Closing the gear case of a small classroom toy from the right, this piece must line up with the left half and be clamped to it by two 2 x 14 mm tapping screws with heads 3.8 mm across and 1.66 mm high. From the output shaft's axis in the joint, the left half offers 1.7 mm holes, 2.8 mm deep, at ±9.1/23.8 and ±8.5/−8.5, has screw holes at ±6.5/23.1, and sends a tab root 9 mm wide 1.25 mm across the joint, 11.25 mm down; other neighbours are gears up to 18.8 mm across on that axis and 16.1 mm at 11.25, a 5.4 mm shaft, a 20 x 15 mm flat-sided motor from 25.75 mm up with a 6 mm nose, 1.6 mm long, under it and a 1.2 mm strap hooked on at 32, and a 2 mm gear pin at 11.25 that ends 9.6 mm from the joint. Brackets lie on the outer face, 9.4 mm from the joint, with 3 mm screws at ±8.75/20.4 and a hole for a 4 mm nub at 11.25; 200,000 are needed a year.

Brackets lie flat on this face, so nothing but the nub and a low 0.3 mm rim round the shaft may stand out. The strap's hook reaches 1.8 mm beyond it, but up on the neck, so a bracket must end below 29.8 mm, where the strap begins. The screw heads go into recesses 2 mm deep, which hides their 1.66 mm. Each recess comes within about 0.3 mm of the gear room, so a 0.9 mm wall goes round it on the inside.

The gear pin ends 0.2 mm beyond the outer face. The nub stands over that spot and is 1.9 mm high, so the pin's blind seat runs on into it and stays closed.

Four pegs, 1.6 mm across and 2.5 mm long with chamfered ends, find the other half's holes before the screws pull. A notch with 0.1 mm of play takes the tab's root.

The piece is moulded in ABS with 1.2 mm walls. The core forms the gear room, motor bed and pegs and reaches through the neck to form the underside of the strap's hook, so no slide is needed. Left solid, the lower corners behind the pegs would be about 4 mm thick and the upper ones about 3.7 mm, so they would sink and cool slowly. Holes 8 mm deep from the outer face core them out. Each lower corner has two, 1.6 mm across, at ±9.4/−7.15 and ±7.15/−9.4, which leave nothing there thicker than about 2.5 mm; a single 2 mm hole in line with the peg would leave 3 mm on either side of it. Each upper corner has one, 1.4 mm across, at ±9.6/24.1; in line with the peg it would run into the screw's recess, but there it leaves 0.55 mm. The screw bosses stay about 3 mm thick at their inner corners, so they set the cooling time and may sink a little.

The part in FreeCAD (millimetres):

```python
"""Right case. It lies with the joint on z = 0, its outer face up and its neck along +y; the output shaft's axis is z. Heights named _Z run along y."""

import FreeCAD as App
import Part
from FreeCAD import Vector
from math import hypot, radians, sqrt, tan

DRAFT = 0.6
SLOPE = tan(radians(DRAFT))
LEAD_IN = 0.3
CASE_W, CASE_H, CASE_HALF, CASE_R, CASE_WALL, CASE_EDGE = 22.5, 37, 9.4, 4.5, 1.2, 0.8
CASE_BOTTOM = -CASE_W / 2
CASE_TOP = CASE_BOTTOM + CASE_H
CASE_INSIDE = CASE_HALF - CASE_WALL
MOUNT_D, MOUNT_X, MOUNT_Z = 3, 8.75, 20.4
SCREW_D = 2
SCREW_HEAD_D = 3.8
SCREW_X = 6.5
SCREW_Z = 23.1
SCREW_SINK = 2
RECESS_R, RECESS_WALL = SCREW_HEAD_D / 2 + 0.1, 0.9  # the wall between a screw's recess and the gear room
PEG_D, PEG_L, PEG_PLAY = 1.6, 2.5, 0.1
TOP_PEG = (9.1, 23.8)
LOW_PEG = (8.5, -8.5)
CORES, CORE_DEPTH = [(9.6, 24.1, 1.4), (9.4, -7.15, 1.6), (7.15, -9.4, 1.6)], 8  # holes behind the pegs: x, z and diameter at the mouth
TOP_BLOCK, BLOCK_R = (4.3, 18), 1.8  # inner corner of the upper bosses
NUB_D, NUB_H, BEARING_D, BEARING_H = 4, 1.9, 7.6, 0.3
DIMPLE_D = 1.4
DIMPLE = 0.2
TAB_T = 2.5
TAB_ROOT_W = 9
NECK_R, NECK_FRONT, NECK_HALF, NECK_TOP = 11.6, 11.15, 8.8, 37.3
HOOK_W, HOOK_Z, HOOK_T, HOOK_LIP, HOOK_OUT = 4.4, 32.2, 1.3, 1.1, 2.4
MOTOR_R = 10
MOTOR_HALF = 7.5
MOTOR_L = 25
MOTOR_PLAY = 0.05
NOSE_D = 6
STRAP_T = 1.2
MODULE = 0.5
SMALL_WHEEL, MID_WHEEL = (15, 0.2), (30, -0.2)
PIN_Z = MODULE * (SMALL_WHEEL[0] + MID_WHEEL[0]) / 2
END_PLAY = 0.15
GEAR_PIN_L = 18
GEAR_PIN_Y = -8.4
PIN_SEAT = 2.05
SHAFT_HOLE = 5.6


def pair(x, y):
    return [(x, y), (-x, y)]


def outline(z, start, *legs):
    """A wire at height z. Each leg runs on to its last point, as an arc if it has a point between."""
    edges = []
    for leg in legs:
        points = [Vector(x, y, z) for x, y in [start, *leg]]
        curve = Part.Arc(*points) if len(points) == 3 else Part.LineSegment(*points)
        edges.append(curve.toShape())
        start = leg[-1]
    return Part.Wire(edges)


def across(width, *points):
    """A prism along x, centred on x = 0, from a profile of (y, z) points."""
    corners = [Vector(-width / 2, y, z) for y, z in points]
    return Part.Face(Part.makePolygon(corners + corners[:1])).extrude(Vector(width, 0, 0))


def bore(d, mouth, depth, y=0):
    """A hole along z that runs depth up from its mouth, with a lead-in."""
    lead_in = Part.makeCone(d / 2 + 0.2, d / 2, LEAD_IN, Vector(0, y, mouth))
    return lead_in.fuse(Part.makeCylinder(d / 2, depth - LEAD_IN, Vector(0, y, mouth + LEAD_IN)))


def case_outline(z):
    inset = z * SLOPE
    x, low, top, r = CASE_W / 2 - inset, CASE_BOTTOM + inset, CASE_TOP - inset, CASE_R - inset
    cx, cy, k = x - r, low + r, r / sqrt(2)
    return outline(z, (x, cy),
                   [(x, top)], [(-x, top)], [(-x, cy)],
                   [(-cx - k, cy - k), (-cx, low)],
                   [(cx, low)],
                   [(cx + k, cy - k), (x, cy)])


def room_outline(z):
    inset = z * SLOPE
    w, top = CASE_W / 2 - CASE_WALL - inset, CASE_TOP - CASE_WALL - inset
    x, y, r = TOP_BLOCK[0] - inset, TOP_BLOCK[1] - inset, BLOCK_R + inset
    cx, cy, k = x + r, y + r, r / sqrt(2)
    return outline(z, (w, 0),
                   [(w, y)], [(cx, y)],
                   [(cx - k, cy - k), (x, cy)],
                   [(x, top)], [(-x, top)], [(-x, cy)],
                   [(-cx + k, cy - k), (-cx, y)],
                   [(-w, y)], [(-w, 0)],
                   [(0, -w), (w, 0)])


def gear_room():
    """The pocket for the gears, between two screw bosses; its round end leaves a thicker wall beside the tab."""
    room = Part.makeLoft([room_outline(0), room_outline(CASE_INSIDE)], True, True)
    corners = pair(CASE_W / 2 - CASE_WALL, TOP_BLOCK[1]) + pair(TOP_BLOCK[0], CASE_TOP - CASE_WALL)
    edges = []
    for e in room.Edges:
        c = e.CenterOfMass
        if c.z > CASE_INSIDE - 0.01 or any(hypot(c.x - x, c.y - y) < 0.1 for x, y in corners):
            edges.append(e)
    room = room.makeFillet(0.4, edges)
    # the wall goes round the screws' recesses inside the gear room
    r, h = RECESS_R + RECESS_WALL, SCREW_SINK + RECESS_WALL
    pads = [Part.makeCone(r, r + h * SLOPE, h, Vector(x, y, CASE_HALF - h)) for x, y in pair(SCREW_X, SCREW_Z)]
    return room.cut(pads)


def motor_room():
    """The motor's bed in the neck, and the seat for its nose."""
    r, half = MOTOR_R + MOTOR_PLAY, MOTOR_HALF + MOTOR_PLAY
    start, end = CASE_TOP - 0.08, CASE_TOP - 1 + MOTOR_L
    bed = Part.makeCylinder(r, MOTOR_L, Vector(0, CASE_TOP - 1, 0), Vector(0, 1, 0))
    bed = bed.common(across(2 * r + 2, (start, 0), (end, 0), (end, half), (start + half * SLOPE, half)))
    nose = Part.makeCylinder(NOSE_D / 2 + MOTOR_PLAY, CASE_WALL + 2, Vector(0, CASE_TOP + 1 - CASE_WALL - 2, 0), Vector(0, 1, 0))
    return bed.fuse(nose)


def hook_window():
    """The opening in the neck under the hook's lip."""
    w, h = HOOK_W + 0.4, HOOK_LIP + 0.2
    return Part.makeBox(w, h, NECK_HALF - MOTOR_HALF + STRAP_T + 1.2, Vector(-w / 2, HOOK_Z - h, MOTOR_HALF - 1))


def case_shell():
    start = CASE_TOP - 1
    neck = Part.makeCylinder(NECK_R, MOTOR_L, Vector(0, start, 0), Vector(0, 1, 0))
    neck = neck.common(across(2 * NECK_FRONT, (start, 0), (NECK_TOP, 0), (NECK_TOP - NECK_HALF * SLOPE, NECK_HALF), (start, NECK_HALF)))
    shell = Part.makeLoft([case_outline(0), case_outline(CASE_HALF)], True, True)
    shell = shell.makeFillet(CASE_EDGE, [e for e in shell.Edges if e.CenterOfMass.z > CASE_HALF - 0.01])
    shell = shell.fuse(neck).removeSplitter()
    # hook for the strap
    lip = NECK_HALF + STRAP_T + 0.2
    hook = across(HOOK_W, (HOOK_Z, NECK_HALF - 0.5), (HOOK_Z + HOOK_T, NECK_HALF - 0.5), (HOOK_Z + HOOK_T, lip + 0.2), (HOOK_Z + HOOK_T - 0.8, NECK_HALF + HOOK_OUT),
                  (HOOK_Z - HOOK_LIP, NECK_HALF + HOOK_OUT), (HOOK_Z - HOOK_LIP, lip), (HOOK_Z, lip))
    shell = shell.fuse(hook)
    for room in (gear_room(), motor_room(), hook_window()):
        shell = shell.cut(room)
    shell = shell.fuse(Part.makeCone(BEARING_D / 2, BEARING_D / 2 - BEARING_H, BEARING_H, Vector(0, 0, CASE_HALF)))
    shell = shell.cut(bore(SHAFT_HOLE, CASE_INSIDE, CASE_WALL + BEARING_H))
    for x, z in pair(MOUNT_X, MOUNT_Z):
        shell = shell.cut(Part.makeCone(MOUNT_D / 2, MOUNT_D / 2 + CASE_HALF * SLOPE, CASE_HALF, Vector(x, z, 0)))
    return shell.removeSplitter()


def tab_notch():
    """Takes the part of the tab's root that reaches past the seam."""
    w = TAB_ROOT_W + 2 * PEG_PLAY
    return Part.makeBox(w, 4, TAB_T / 2 + PEG_PLAY, Vector(-w / 2, CASE_BOTTOM - 1, 0))


case = case_shell().cut(tab_notch())

# locating nub; the gear pin ends inside it
nub_top = CASE_HALF + NUB_H
nub = Part.makeCone(NUB_D / 2, NUB_D / 2 - NUB_H * SLOPE, NUB_H, Vector(0, PIN_Z, CASE_HALF))
nub = nub.makeFillet(0.4, [e for e in nub.Edges if e.CenterOfMass.z > nub_top - 0.01])
nub = nub.cut(Part.makeCone(DIMPLE_D / 2 - DIMPLE, DIMPLE_D / 2, DIMPLE, Vector(0, PIN_Z, nub_top - DIMPLE)))
case = case.fuse(nub)
case = case.cut(bore(PIN_SEAT, CASE_INSIDE, GEAR_PIN_Y + GEAR_PIN_L + END_PLAY - CASE_INSIDE, PIN_Z))

for x, z in pair(*TOP_PEG) + pair(*LOW_PEG):
    peg = Part.makeCylinder(PEG_D / 2, PEG_L, Vector(x, z, -PEG_L))
    peg = peg.makeChamfer(LEAD_IN, [e for e in peg.Edges if e.CenterOfMass.z < -PEG_L + 0.01])
    case = case.fuse(peg)

for x, z in pair(SCREW_X, SCREW_Z):
    case = case.cut(Part.makeCone(SCREW_D / 2 + 0.08, SCREW_D / 2 + 0.18, CASE_HALF, Vector(x, z, 0)))

# the screws' recesses run into the mounting holes
for side in (1, -1):
    screw = Vector(side * SCREW_X, SCREW_Z, CASE_HALF - SCREW_SINK)
    mount = Vector(side * MOUNT_X, MOUNT_Z, CASE_HALF - SCREW_SINK)
    aside = (mount - screw).cross(Vector(0, 0, 1))
    aside.normalize()
    aside = aside * (2.2 / 2)
    channel = Part.makePolygon([screw + aside, mount + aside, mount - aside, screw - aside, screw + aside])
    case = case.cut(Part.makeCylinder(RECESS_R, SCREW_SINK, screw))
    case = case.cut(Part.Face(channel).extrude(Vector(0, 0, SCREW_SINK)))

# holes from the outer face core out the corners behind the pegs
for x, z, d in CORES:
    for side in (1, -1):
        case = case.cut(Part.makeCone(d / 2 - CORE_DEPTH * SLOPE, d / 2, CORE_DEPTH, Vector(side * x, z, CASE_HALF - CORE_DEPTH)))

result = case.removeSplitter()
Part.show(result)
```
